An air cylinder pushes a pair of drills sideways by 250 mm, at 100 mm/s. Its honed bore is 124 mm, and 294 mm is free between its end faces. The rod is 31.75 mm thick and ends in a shoulder and an M20 thread that reaches 36 mm beyond it. Air at 6 bar pushes the piston either way, with 7.2 kN toward the rod and 6.8 kN back. Outside stops end the stroke, so the piston must touch neither end face. The air is oiled but may carry rust. Ten are needed a year.

The piston must seal both ways, slide on steel without seizing and stay on its rod. I turn it from continuously cast iron bar, which is dense enough to hold air and runs well on a honed tube even when oil is short.

The free length less the stroke leaves 44 mm. A 40 mm piston keeps 2 mm from each end. At 123.84 mm across it has 0.16 mm of play in the bore.

One O-ring of 5 mm cord seals both ways. Its groove is 6 mm wide with a 115.6 mm root, which leaves 4.2 mm and squeezes the cord by 16%.

The M20 thread runs right through. When the piston pushes, it sits on the rod's shoulder. When it pulls, the thread takes 6.8 kN, or 28 MPa. Two 8 mm holes, 84 mm apart in the far face, take a pin spanner, so it can be tightened without gripping the running surface. Air could creep along the thread past the O-ring, and the drills' shaking could loosen it, so it is cleaned of oil and set with a thread lock that also seals.

The part in build123d (millimetres):

```python
"""Shift piston."""

from functools import cache
from build123d import *

SHIFT_BORE = 124
PISTON_L = 40
SPANNER_HOLES = [(-42, 0), (42, 0)]


def section(*corners):
    """Half the section of a round piece, through corners (radius, z), or (radius, z, chamfer)."""
    spots, out = [Vector(c[0], 0, c[1]) for c in corners], []
    for k, c in enumerate(corners):
        near = (spots[k - 1], spots[(k + 1) % len(spots)])
        out += [spots[k] + (n - spots[k]).normalized() * c[2] for n in near] if len(c) > 2 else [spots[k]]
    return Face(Wire.make_polygon(out))


def bore(d, depth):
    """A hole sunk along -z."""
    Cylinder(d / 2, depth, align=(Align.CENTER, Align.CENTER, Align.MAX), mode=Mode.SUBTRACT)


@cache
def make_shift_piston():
    r, root, half = SHIFT_BORE / 2 - 0.08, SHIFT_BORE / 2 - 4.2, PISTON_L / 2
    with BuildPart() as p:
        revolve(section((10, 0), (r, 0, 1), (r, half - 3), (root, half - 3), (root, half + 3), (r, half + 3), (r, PISTON_L, 1), (10, PISTON_L)), Axis.Z)
        with Locations(*[(*at, PISTON_L) for at in SPANNER_HOLES]):  # for a pin spanner
            bore(8, 10)
    return p.part


result = make_shift_piston()
```
